This part carries a tilting camera inside the turning nose of a drone. It is screwed to a flat plate by four M3 screws at 13 mm radius round the roll axis, where a 9 mm cable way must stay open. The tilt axis crosses the roll axis 56 mm ahead of that plate, and runs at 45° to the lines through opposite screws. The camera's cradle is 52 mm wide and centred. On its left sits a motor 35 mm in diameter and 16 mm long, with four M3 threads at 12 mm radius and a lead through its middle; on its right a 683 bearing (7 mm outside, 3 mm wide) carries a pin. A 3 mm stop pin belongs 12 mm from the tilt axis on the bearing's side, up and aft at 45°. Camera and cradle weigh 0.35 kg, see 15 g when the drone's parachute opens, and sweep 39 mm behind the axis. The motor peaks at 0.18 N m. The nose leaves a sphere of 78 mm radius, centred on the roll axis 39 mm ahead of the plate. 100 a year.

A camera held at both sides asks for a U. Milling it from a block would turn most of the metal into chips, so I cut a strip and bend it twice. The sheet is 5052-H32, which takes an inside radius of 3 mm at 3 mm thickness; 6061-T6 would be likely to crack there.

The left arm's inner face must lie 26 + 16 = 42 mm from the middle. The right arm mirrors it, which leaves room for the cradle's boss and stop. The strip is 36 mm wide, so the 35 mm motor sits fully on it, and the arms end in a half circle. The base's inner face is 53 mm behind the tilt axis, 14 mm clear of the camera's sweep.

If one arm took the whole 0.35 x 15 x 9.81 = 52 N sideways, it would bear 52 x 53 / 54 = 51 MPa, a third of the 160 MPa at which 5052-H32 may begin to yield. The holes for bearing and stop pin are reamed 0.012 mm under size after bending, so both press in and the bearing's hole is true to the motor's seat.

The part in FreeCAD (millimetres):

```python
"""Yoke. A bent U: the tilt motor on its left arm, a 683 bearing and the stop pin in its right.
The origin lies on the roll axis, 39 mm ahead of the plate; x points left, y aft and z up."""

import FreeCAD as App
import Part
from FreeCAD import Vector

PRESS = 0.012
M3_CLEAR = 3.4
BACK_PLATE_Y = 39
TILT_BEARING = (3, 4.3, 7, 3)
ROLL_BORE = 9
HUB_SCREW_R = 13
TILT_STOP_R = 12
DOWEL_D = 3
YOKE_IN = 42
YOKE_T = 3
YOKE_W = 36
YOKE_BEND_R = 3
TILT_SCREW_R = 12
TILT_LEAD_D = 8
TILT_AHEAD = 17
TO_X, TO_Y = Vector(1, 0, 0), Vector(0, 1, 0)
TILT_AXIS = Vector(0, -TILT_AHEAD, 0)  # ahead of the origin
TILT_STOP = TILT_AXIS + App.Rotation(TO_X, 45).multVec(
    Vector(-YOKE_IN - YOKE_T, TILT_STOP_R, 0))  # in the middle of the tilt's range

plan = []
for half, back, radius in ((YOKE_IN + YOKE_T, BACK_PLATE_Y, YOKE_BEND_R + YOKE_T),
                           (YOKE_IN, BACK_PLATE_Y - YOKE_T, YOKE_BEND_R)):
    block = Part.makeBox(2 * half, 100, YOKE_W + 2, Vector(-half, back - 100, -YOKE_W / 2 - 1))
    bends = [e for e in block.Edges
             if abs(e.CenterOfMass.y - back) < 1e-6 and abs(e.CenterOfMass.z) < 1e-6]
    plan.append(block.makeFillet(radius, bends))
yoke = plan[0].cut(plan[1])

# side profile, round about the tilt axis
x, r = -YOKE_IN - YOKE_T - 1, YOKE_W / 2
top, bottom = Vector(x, -TILT_AHEAD, r), Vector(x, -TILT_AHEAD, -r)
side = Part.Wire([
    Part.Arc(top, Vector(x, -TILT_AHEAD - r, 0), bottom).toShape(),
    *Part.makePolygon([bottom, Vector(x, BACK_PLATE_Y + 1, -r),
                       Vector(x, BACK_PLATE_Y + 1, r), top]).Edges,
])
yoke = yoke.common(Part.Face(side).extrude(Vector(-2 * x, 0, 0)))

holes = [
    Part.makeCylinder(ROLL_BORE / 2, 50, Vector(0, 0, 0), TO_Y),
    Part.makeCylinder(TILT_LEAD_D / 2, 50, TILT_AXIS, TO_X),
    Part.makeCylinder((TILT_BEARING[2] - PRESS) / 2, 50, TILT_AXIS, -TO_X),
    Part.makeCylinder((DOWEL_D - PRESS) / 2, YOKE_T, TILT_STOP, TO_X),
]
for angle in (45, 135, 225, 315):
    hub_screw = App.Rotation(TO_Y, angle).multVec(Vector(HUB_SCREW_R, 0, 0))
    holes.append(Part.makeCylinder(M3_CLEAR / 2, 50, hub_screw, TO_Y))
    tilt_screw = TILT_AXIS + App.Rotation(TO_X, angle).multVec(Vector(0, TILT_SCREW_R, 0))
    holes.append(Part.makeCylinder(M3_CLEAR / 2, 50, tilt_screw, TO_X))

result = yoke.cut(holes).removeSplitter()
Part.show(result)
```
